- Main body of a ladybug pull toy for toddlers: it carries every other piece and gives a back to grip. The side view must show a round head and a domed back.
- Datum: floor level, midway between the axles; x runs to the tail, z up.
- Two turning 8 mm axles at x = ±33, z = 22.25. Their wheel hubs stand 38 mm apart; leave 2 mm total side play.
- Two 23.9 x 8 mm plugs, flush with the belly, centred at (-61, 5.4) and (0.7, 10.8), axes leaning 5° forward.
- Behind the first, a 15 x 17 mm cord knot; behind the second, a loose 14 mm bell.
- A 5 mm cord leaves at (-88, 12), 30° below level, forwards.
- Felt root 6 mm thick, 24 mm wide tapering to 19, 12 deep, entering at (-57, 57.5), leaning 7° back.
- Loads: 250 N on the back; 90 N on any attached piece, wheels included.
- Within 180 x 110 mm, side view. Chewed and wiped damp; one plain colour.
- 10,000 a year.

The hubs and side play fix the thickness at 36 mm, so I laminate two 18 mm MDF boards. MDF shows no grain through paint, but its edges and holes need sealing against damp.

It is routed from both sides. The outline is tangent arcs with a 5 mm neck radius, and both faces get a 5 mm round-over. The belly is one straight line, in the plane of both plug faces.

The axle bores are 8.6 mm, for free running. Each pocket is 20 mm across and 32 mm deep, giving the bell 3 mm all round, with a 24 x 8 mm recess that leaves a 2 mm shoulder for the plug. The cord hole is 6 mm, so the 15 mm knot bears on the pocket wall; its mouth is countersunk to spare the cord.

The felt slot is 26 x 6 mm, with 5 mm of wood at each end below the round-over. The weak place is the 4.3 mm under the rear bore, which thins to nothing at the bore's mouths.

The model, in FreeCAD:

```python
"""Body."""

import math

import FreeCAD as App
import Part
from FreeCAD import Vector

BODY_T, BODY_EDGE_R = 36, 5  # the stock is two 18 mm boards, laminated
BELLY_FRONT, BELLY_L, BELLY_RISE = (-71, 0, 4.5), 114, 5
HEAD_ARCS = [(19, 45), (29, 55), (26, 60)]  # radius, sweep
BACK_ARCS = [(24, 85), (54, 35), (63, 75)]
NECK, NECK_R = (-54, 56), 5
WHEELBASE = 66
TYRE_D = 44.5
AXLE_BORE_D = 8.6
FELT_T = 6  # not 5, since a thinner cutter for its slot can't reach down past the back
ANTENNA_X, ANTENNA_Z, ANTENNA_LEAN = -57, 57.5, 7
ROOT_L = 12
ROOT_SLOT_L = 26  # across the neck and as wide as the felt; its round ends let air and glue out
CHIN, CORD_RISE = (-88, 0, 12), 30
CORD_HOLE_D, CORD_HOLE_L, CORD_MOUTH_D = 6, 29, 8  # to the middle of the knot pocket
KNOT_POCKET_AT, BELL_POCKET_AT = 10, 72  # along the belly
POCKET_D, POCKET_DEPTH = 20, 32
PLUG_D = 24
PLUG_T = 8
AXLE_XS, AXLE_Z = (-WHEELBASE / 2, WHEELBASE / 2), TYRE_D / 2
BELLY = App.Placement(Vector(*BELLY_FRONT), App.Rotation(Vector(0, 1, 0), -BELLY_RISE))


def polar(point, length, angle):
    """The point at a distance and an angle from another."""
    angle = math.radians(angle)
    return (point[0] + length * math.cos(angle), point[1] + length * math.sin(angle))


def arc_points(point, heading, turn, arcs):
    """The middles and ends of tangent arcs from an end of the belly to the neck."""
    points = [point]
    for radius, sweep_angle in arcs:
        half_chord = 2 * radius * math.sin(math.radians(sweep_angle / 4))
        for _ in range(2):
            point = polar(point, half_chord, heading + turn * sweep_angle / 4)
            heading += turn * sweep_angle / 2
            points.append(point)
    # the last arc leaves along the heading and ends at the neck
    dx, dz = NECK[0] - point[0], NECK[1] - point[1]
    lean = math.remainder(math.degrees(math.atan2(dz, dx)) - heading, 360) / 2
    middle = polar(point, math.hypot(dx, dz) / (2 * math.cos(math.radians(lean))), heading + lean)
    return points + [middle, NECK]


def arc_edges(points):
    """The arcs through a row of ends and middles."""
    return [Part.Arc(*points[i : i + 3]).toShape() for i in range(0, len(points) - 1, 2)]


def body_outline():
    """The side view, with the height along z."""
    front = BELLY_FRONT[::2]
    back = polar(front, BELLY_L, BELLY_RISE)
    head_points = arc_points(front, BELLY_RISE + 180, -1, HEAD_ARCS)[::-1]
    back_points = arc_points(back, BELLY_RISE, 1, BACK_ARCS)

    head_points = [Vector(x, BODY_T / 2, z) for x, z in head_points]
    back_points = [Vector(x, BODY_T / 2, z) for x, z in back_points]
    belly = Part.LineSegment(head_points[-1], back_points[0]).toShape()
    return Part.Wire(arc_edges(head_points) + [belly] + arc_edges(back_points))


body = Part.Face(body_outline()).extrude(Vector(0, -BODY_T, 0))
neck = Vector(NECK[0], 0, NECK[1])
neck_edge = min(body.Edges, key=lambda edge: edge.CenterOfMass.distanceToPoint(neck))
body = body.makeFillet(NECK_R, [neck_edge])
side_edges = [edge for edge in body.Edges if abs(edge.CenterOfMass.y) > BODY_T / 4]
body = body.makeFillet(BODY_EDGE_R, side_edges)

axle_bores = [
    Part.makeCylinder(AXLE_BORE_D / 2, 2 * BODY_T, Vector(x, -BODY_T, AXLE_Z), Vector(0, 1, 0))
    for x in AXLE_XS
]

belly_normal = BELLY.Rotation.multVec(Vector(0, 0, 1))
pocket_centres = [BELLY.multVec(Vector(x, 0, 0)) for x in (KNOT_POCKET_AT, BELL_POCKET_AT)]
plug_seats = [Part.makeCylinder(PLUG_D / 2, PLUG_T, c, belly_normal) for c in pocket_centres]
pockets = [Part.makeCylinder(POCKET_D / 2, POCKET_DEPTH, c, belly_normal) for c in pocket_centres]

# the 90 degree countersink runs on outwards, to clear the curve of the chin
cord_profile = Part.makePolygon(
    [
        Vector(0, 0, -CORD_HOLE_L),
        Vector(CORD_HOLE_D / 2, 0, -CORD_HOLE_L),
        Vector(CORD_HOLE_D / 2, 0, -(CORD_MOUTH_D - CORD_HOLE_D) / 2),
        Vector(CORD_MOUTH_D / 2, 0, 0),
        Vector(CORD_MOUTH_D / 2, 0, CORD_HOLE_L),
        Vector(0, 0, CORD_HOLE_L),
        Vector(0, 0, -CORD_HOLE_L),
    ]
)
cord_hole = Part.Face(cord_profile).revolve(Vector(0, 0, 0), Vector(0, 0, 1), 360)
cord_hole.Placement = App.Placement(
    Vector(*CHIN), App.Rotation(Vector(0, 1, 0), -90 - CORD_RISE)
)

slot_r = FELT_T / 2
slot_y = ROOT_SLOT_L / 2 - slot_r
corners = [
    Vector(slot_r, -slot_y, -ROOT_L),
    Vector(slot_r, slot_y, -ROOT_L),
    Vector(-slot_r, slot_y, -ROOT_L),
    Vector(-slot_r, -slot_y, -ROOT_L),
]
slot_outline = Part.Wire(
    [
        Part.LineSegment(corners[0], corners[1]).toShape(),
        Part.Arc(corners[1], Vector(0, ROOT_SLOT_L / 2, -ROOT_L), corners[2]).toShape(),
        Part.LineSegment(corners[2], corners[3]).toShape(),
        Part.Arc(corners[3], Vector(0, -ROOT_SLOT_L / 2, -ROOT_L), corners[0]).toShape(),
    ]
)
root_slot = Part.Face(slot_outline).extrude(Vector(0, 0, 2 * ROOT_L))
root_slot.Placement = App.Placement(
    Vector(ANTENNA_X, 0, ANTENNA_Z), App.Rotation(Vector(0, 1, 0), ANTENNA_LEAN)
)

result = body
for cutter in axle_bores + plug_seats + pockets + [cord_hole, root_slot]:
    result = result.cut(cutter)
Part.show(result)
```
